Design the port main propeller of a small underwater vehicle. The starboard one turns the other way, so that their torques cancel. Distances count aft from the hub's front face.
- It must push 40 N ahead while turning anticlockwise as seen from astern, and also run in reverse.
- Motor: 0.4 N m at 3,000 rpm, 0.65 N m peak.
- It is fixed for life on a stainless insert 9 mm across and 22 mm long, with an 11.5 mm collar in front. A 7.6 mm spring washer presses on the insert's rear end.
- It runs in a duct of 103.6 mm bore, from 0.5 to 39.5 mm. A knock can move the duct by up to 1.7 mm.
- Four strut ends reach in to 47 mm from the axis, as far back as 7.5 mm.
- Fresh and sea water, with grit and weed. 250 a year.

Twisted blades at 250 a year, plus spares, justify a mould. Glass-filled polypropylene takes up hardly any water and doesn't corrode. The hub is moulded round the steel insert. Polypropylene doesn't bond to steel: on a smooth insert only the hub's shrinkage would hold it against the peak torque of 0.65 N m and the pull in reverse, and that grip can creep away. So the insert's designer is asked for a diamond knurl of 0.8 mm pitch over the full 22 mm, 9 mm across its tips. The hub fills it, and the peak torque puts only 0.23 MPa of shear on the plastic there.

The diameter is 100 mm, which leaves 1.8 mm to the duct's narrowest bore, just more than a knock takes up. The pitch is 75 mm, left-handed: at 3,000 rpm that is 3.75 m/s, above the 2.2 m/s jet that 40 N needs in this duct.

There are three blades. Seen along the axis they don't overlap, so the mould needs no slides. Its parting line follows each blade's edge, and from there runs steeply across the hub to the next blade. A hub that is widest at mid-length, 13.8 mm against 13.5 mm in front, would leave an undercut of about 0.13 mm behind each blade's leading edge. So the part of the hub that the mould's front half forms widens aft, from 13.4 to 13.8 mm, and the part that the rear half forms narrows aft, from 14.3 to 13.9 mm: 0.5° a side. Between the blades they meet in a step of at most 0.45 mm, which faces forward and leaves the front half freely. Measured along the axis, each blade thins from 4.6 mm inside the hub to 1.7 mm at the tip. A blade carries 13 N at roughly 28 mm from the hub, 0.37 N m. On a lens-shaped root about 14 mm wide and 4.4 mm thick that is some 17 MPa, and the motor's torque adds about 6. The outer leading edges stay about 10 mm behind the hub's front face, clear of the struts.

CAD program (CadQuery, mm):

```python
"""Port propeller. z points aft, and the hub's front face lies at z = 17.5."""

import math
import cadquery as cq

INSERT_D = 9
HUB_FOOT = 17.5
HUB_TOP = 39.5
HUB_FRONT = (13.4, 13.8)  # front and rear diameter of what the mould's front half forms
HUB_REAR = (14.3, 13.9)  # and of what its rear half forms
PARTING = [(-5, 17.7), (9.6, 45), (-7.5, 45)]  # across, z: a wedge behind the parting line; one side lies in a blade's root, the steep one between two blades
PARTING_TURN = -12  # the middle of a blade's root, in degrees
PROP_D = 100
PROP_PITCH = 75
BLADE_S = 29.5
BLADE = [(3, -4, 2.4, 4.6), (8, -10, 4, 4.4), (14, -13, 6, 3.8), (20, -14, 9, 3.3), (28, -13.5, 14, 2.8), (36, -11, 21, 2.3), (44, -6.5, 29, 1.9), (51, 0, 36, 1.7)]  # out, leading edge, trailing edge, thickness


def on_helix(out, across, pitch):
    return cq.Vector(out, across, BLADE_S + pitch * math.atan2(across, out) / math.tau)


def blade_section(out, lead, trail, thick, pitch):
    """A lens-shaped cut through a blade that lies on a helix of that pitch."""
    spots = [(lead + (trail - lead) * k / 8, 0.4 + (thick / 2 - 0.4) * math.sin(math.pi * (k / 8) ** 0.85)) for k in range(9)]
    face, back = ([on_helix(out, y, pitch) + cq.Vector(0, 0, side * h) for y, h in spots] for side in (1, -1))
    sides = [cq.Edge.makeSpline(points, parameters=list(range(9))) for points in (face, back[::-1])]
    return cq.Wire.assembleEdges([sides[0], cq.Edge.makeLine(face[-1], back[-1]), sides[1], cq.Edge.makeLine(back[0], face[0])])


def hub(front, back):
    """A hub with these end diameters."""
    return (
        cq.Workplane("XZ")
        .polyline([(0, HUB_FOOT), (front / 2, HUB_FOOT), (back / 2, HUB_TOP), (0, HUB_TOP)])
        .close()
        .revolve(360, (0, 0, 0), (0, 1, 0))
        .rotate((0, 0, 0), (0, 0, 1), 55)
    )


def rear_hub():
    """What the mould's rear half forms of the hub: it narrows aft, so that the mould opens."""
    wedge = cq.Workplane("YZ").polyline(PARTING).close().extrude(10).val()
    return (
        cq.Workplane("XY")
        .polarArray(1, PARTING_TURN, 360, 3)
        .eachpoint(lambda loc: wedge.moved(loc))
        .combine()
        .intersect(hub(*HUB_REAR))
    )


def propeller_body(diameter, pitch, hand):
    size = diameter / PROP_D
    blade = cq.Solid.makeLoft([blade_section(out * size, lead * size, trail * size, thick * math.sqrt(size), pitch) for out, lead, trail, thick in BLADE])
    blades = cq.Workplane("XY").polarArray(0, 0, 360, 3).eachpoint(lambda loc: blade.moved(loc))
    disc = cq.Workplane("XY").circle(diameter / 2).extrude(2 * HUB_TOP).rotate((0, 0, 0), (0, 0, 1), 70)
    prop = hub(*HUB_FRONT).union(rear_hub()).union(blades).intersect(disc)
    if hand < 0:
        prop = prop.mirror("XZ")
    return prop


diameter = PROP_D
pitch = PROP_PITCH
hand = -1

bore = cq.Workplane("XY").circle(INSERT_D / 2).extrude(2 * HUB_TOP)  # moulded round the insert's diamond knurl, which is drawn plain

result = propeller_body(diameter, pitch, hand).cut(bore)
```
